Two of these carry the hinge of a truck's steering handle. From the hinge axis, x forward and z up, each is welded to a round table, 80 mm across, at z = −32. It stands between a gas spring's spacers at y = 16 and the handle's inner wall at y = 27, which reaches down to z = −31. The hinge pin, 12 mm, turns in a bush 14 mm outside. The gas spring pushes with 450 N on an 8 mm dowel at x = 20, z = −14. At 75° of tilt the handle's 3 mm front plate must butt square against the ear, 37 mm ahead of and 22 below the axis, with 4.7 kN at worst. A proximity switch on the handle, 27.5 mm from the axis and with 2 mm of range, must see steel only between 15° and 60° of tilt. The yearly need is 400.

Stop, cam, hinge and spring mount all lie in one plane, so a single laser-cut profile does all four jobs. It is 10 mm S355, which fills the 11 mm of room and welds to the table. The handle's wall passes 0.5 mm outside the ear and 1 mm above the table, so a fillet weld on that side would foul it. The foot's outer edge therefore has a 4 mm bevel at 45°, welded full as far as the table's rim and ground flush. The inner edge has the same bevel, also welded full, so that one piece serves left and right, 400 a year. Between them 2 mm of flat is left for the ear to stand on.

The cam is a 26 mm radius from 30° to 75° above the x axis. It passes the switch at 1.5 mm, inside its range. Beside it the ear's top drops to z = 16, far out of range when the handle is upright.

The front edge slopes at 71°, square to the handle's plate when it lands. Contact on 10 × 3 mm gives 4,700 / 30 = 157 MPa. It ends at z = −25, 3 mm above the bevels.

The hinge eye is reamed to 14 for the bush, with 0.5 mm lead-ins, and the 8 mm hole holds the dowel tight, with 6 mm of steel to the front edge. Both are reamed through the pair after welding, so that pin and dowel run true.

CAD program (build123d, mm):

```python
"""Tiller ear. y = 0 is the middle of its thickness, which stands 21.5 from the handle's middle."""

import math
from build123d import *

SIDES = (-1, 1)
LEAD_IN = 0.5
PRESS = 0.02
BUSH_OD = {12: 14, 16: 18, 20: 23, 25: 28, 30: 34}  # ISO 3547 wrapped bushes
TILLER_Z = 676
TILLER_TILT = 75
BRIDGE_TOP = 627
SOCKET_FLANGE_T = 8
TABLE_T = 8
TILLER_FRONT = 31
TILLER_FRONT_TOP = 12
TILLER_H = 289
TILLER_MOUTH = 30
TILLER_PIN_D = 12
EAR_T = 10
FOOT_BEVEL = 4  # on both edges of the foot, so that the ear fits either side
GAS_PIN_D = 8
GAS_LOW = (20, -14)
CAM_R = 26
CAM_TILT = (15, 60)
SOCKET_TOP = BRIDGE_TOP + SOCKET_FLANGE_T
TABLE_TOP = SOCKET_TOP + 1 + TABLE_T
TILLER_FOOT = TABLE_TOP - TILLER_Z
X = Vector(1, 0, 0)
Y = Vector(0, 1, 0)
CUT = Mode.SUBTRACT


def polar(r, angle):
    return r * math.cos(math.radians(angle)), r * math.sin(math.radians(angle))


def outline(*points):
    """A face through (x, y) or (x, y, corner radius)."""
    stops = []
    for before, here, after in zip(points[-1:] + points[:-1], points, points[1:] + points[:1]):
        p = Vector(*here[:2])
        a, b = (Vector(*before[:2]) - p).normalized(), (Vector(*after[:2]) - p).normalized()
        if len(here) > 2 and here[2]:
            half = math.radians(a.get_angle(b)) / 2
            leg = here[2] / math.tan(half)
            stops.append((p + a * leg, p + (a + b).normalized() * (here[2] / math.sin(half) - here[2]), p + b * leg))
        else:
            stops.append((p, None, p))
    edges = []
    for (start, middle, end), following in zip(stops, stops[1:] + stops[:1]):
        if middle is not None:
            edges.append(Edge.make_three_point_arc(start, middle, end))
        if (following[0] - end).length > 1e-6:
            edges.append(Edge.make_line(end, following[0]))
    face = Face(Wire(edges))
    return face if face.normal_at().Z > 0 else -face


def slab(face, axis, start, end, mode=Mode.ADD):
    """Extrudes a face along an axis: a (y, z) face along X, an (x, z) face along Y, an (x, y) face along Z."""
    plane = Plane.YZ if axis is X else Plane.XZ if axis is Y else Plane.XY
    extrude((plane * face).moved(Location(axis * start)), amount=end - start, dir=axis, mode=mode)


def pegs(d, points, way, length, mode=Mode.ADD):
    """Round bars that start at the points."""
    with Locations(*[Plane(Vector(p), z_dir=way).location for p in points]):
        Cylinder(d / 2, length, align=(Align.CENTER, Align.CENTER, Align.MIN), mode=mode)


def holes(d, points, way, depth):
    pegs(d, points, way, depth, CUT)


def eyes(d, points, thickness):
    """Reamed holes at (x, z) through a plate that lies about y = 0, with a lead-in at both ends."""
    holes(d, [(x, -thickness / 2, z) for x, z in points], Y, thickness)
    with Locations(*[facing((x, s * thickness / 2, z), Y * -s) for x, z in points for s in SIDES]):
        Cone(d / 2 + LEAD_IN, d / 2, LEAD_IN, align=(Align.CENTER, Align.CENTER, Align.MIN), mode=CUT)


def facing(point, out, x_dir=None):
    """A place at the point, whose z points along out."""
    return Plane(Vector(point), x_dir=x_dir, z_dir=out).location


def swung(x, z, angle=TILLER_TILT):
    """Where a point of the tiller arm lies when the arm is pulled down."""
    return polar(math.hypot(x, z), math.degrees(math.atan2(z, x)) - angle)


rake = math.degrees(math.atan2(TILLER_FRONT - TILLER_FRONT_TOP, TILLER_H - TILLER_MOUTH))
lip, edge = Vector(*swung(TILLER_FRONT, TILLER_MOUTH)), Vector(*polar(1, rake - TILLER_TILT))  # the arm's front plate lands on this edge
toe, brow = lip + edge * ((TILLER_FOOT - lip.Y) / edge.Y), lip - edge * 2
end, start = [90 - tilt for tilt in CAM_TILT]
with BuildPart() as ear:
    slab(outline((-22, TILLER_FOOT), (toe.X, toe.Y), (brow.X, brow.Y), (12, 16, 14), (-15, 16, 14)), Y, -EAR_T / 2, EAR_T / 2)
    chamfer(ear.edges().group_by(Axis.Z)[0].filter_by(Axis.X), FOOT_BEVEL)  # welded full; the outer weld is ground flush, clear of the handle's wall
    slab(outline((0, 0), polar(CAM_R, start), (*polar(CAM_R / math.cos(math.radians(end - start) / 2), (start + end) / 2), CAM_R), polar(CAM_R, end)), Y, -EAR_T / 2, EAR_T / 2)  # cam
    eyes(BUSH_OD[TILLER_PIN_D], [(0, 0)], EAR_T)
    holes(GAS_PIN_D - PRESS, [(GAS_LOW[0], -EAR_T / 2, GAS_LOW[1])], Y, EAR_T)

result = ear.part
```
